An electric push rod drives a charging plug sideways out of a robot. Its rear end needs an anchor on the floor.

Interfaces, measured from the floor's top face:
- Floor: a 10 mm aluminium plate with one countersunk M6 hole, reached from below
- Push rod: a rear eye with a rubber bush, whose inner steel sleeve is 10 mm across, 12 mm long and has a 6 mm bore; the sleeve stands upright with its middle at 61 mm
- The eye is 10 mm thick and must stay free to swing on its rubber
- The floor's edge is 17.7 mm from the hole's centre
- The head of an M5 cap screw, 8.5 mm across, stands on the floor 17.8 mm from the hole's centre
- The push rod's case begins 12 mm from the eye's centre and reaches down to 43 mm

Load: 200 N sideways, both ways, at every charge. Damp air. One per robot, 100 robots a year.

Only one screw holds the foot, so the risk is tipping, not strength. The push makes 200 × 61 = 12.2 N m at the floor. A 24 mm foot bears on 23 mm inside its chamfer, and resists that with 12,200 / 11.5 = 1.06 kN in the screw, which an M6 carries easily. It still fits beside the floor's edge, and clears the M5 screw's head by 1.6 mm.

The part is a round post, so I turn it from 6061 bar. It is 55 mm high, which brings the sleeve's middle to 61 mm. The foot is 20 mm tall and tapers to an 18 mm neck over the next 10 mm, which leaves 3 mm to the push rod's case. The neck is solid at its root, and sees 200 × 31 / 573 = 11 MPa there.

Both ends have M6 threads 15 mm deep. The top screw clamps only the sleeve, which stands 1 mm proud of the eye, so the eye never rubs on the post.

The model, in build123d:

```python
"""Push rod support."""

import math
from build123d import *

CUT = Mode.SUBTRACT
TOP = Plane.XY
FRONT = Plane.XZ  # sketches in (x, z) grow along Y
PITCH = {2.5: 0.45, 3: 0.5, 4: 0.7, 5: 0.8, 6: 1, 8: 1.25}
TAP_DRILL = {2.5: 2.05, 3: 2.5, 4: 3.3, 5: 4.2, 6: 5, 8: 6.8}
PLATE_Z = (146, 156)
PLUG_Z = 223
LUG_BUSH_L = 12
PUSH_ROD_DROP = 6


def level(plane, height):
    """The plane, moved to that coordinate."""
    return plane.offset(-height if plane is FRONT else height)


def outline(points):
    """A polygon of (u, v) or (u, v, corner radius)."""
    with BuildSketch() as sketch:
        flat = [p[:2] for p in points]
        turn = sum(a[0] * b[1] - a[1] * b[0] for a, b in zip(flat, flat[1:] + flat[:1]))
        Polygon(*(flat if turn > 0 else flat[::-1]), align=None)
        for u, v, radius in (p for p in points if len(p) > 2 and p[2]):
            fillet(sketch.vertices().sort_by_distance((u, v, 0))[0], radius)
    return sketch.sketch


def discs(d, at=((0, 0),)):
    with BuildSketch() as sketch:
        with Locations(*at):
            Circle(d / 2)
    return sketch.sketch


def pad(sketch, between, plane=TOP, mode=Mode.ADD):
    """Extrudes a sketch between two coordinates."""
    start, end = (level(plane, height) for height in between)
    way = end.origin - start.origin
    return extrude(start * sketch, way.length, dir=way.normalized(), mode=mode)


def holes(d, between, at=((0, 0),), plane=TOP):
    return pad(discs(d, at), between, plane, CUT)


def tapped(m, between, at=((0, 0),), plane=TOP):
    """Blind threads from the first coordinate to the second, drilled three pitches deeper."""
    mouth, end = between
    holes(m, between, at, plane)
    holes(TAP_DRILL[m], (end, end + math.copysign(3 * PITCH[m], end - mouth)), at, plane)


def turned(profile, mode=Mode.ADD):
    """Revolves (diameter, z) or (diameter, z, corner) about Z: a positive corner is a radius, a negative one a chamfer."""
    with BuildSketch() as half:
        add(outline([(p[0] / 2, p[1], max(p[2], 0) if len(p) > 2 else 0) for p in profile]))
        for d, z, corner in (p for p in profile if len(p) > 2 and p[2] < 0):
            chamfer(half.vertices().sort_by_distance((d / 2, z, 0))[0], -corner)
    return revolve(Plane.XZ * half.sketch, Axis.Z, mode=mode)


height = PLUG_Z - PUSH_ROD_DROP - LUG_BUSH_L / 2 - PLATE_Z[1]
with BuildPart() as part:
    turned([(0, 0), (24, 0, -0.5), (24, 20), (18, 30), (18, height, -0.5), (0, height)])
    tapped(6, (0, 15))
    tapped(6, (height, height - 15))

result = part.part
```
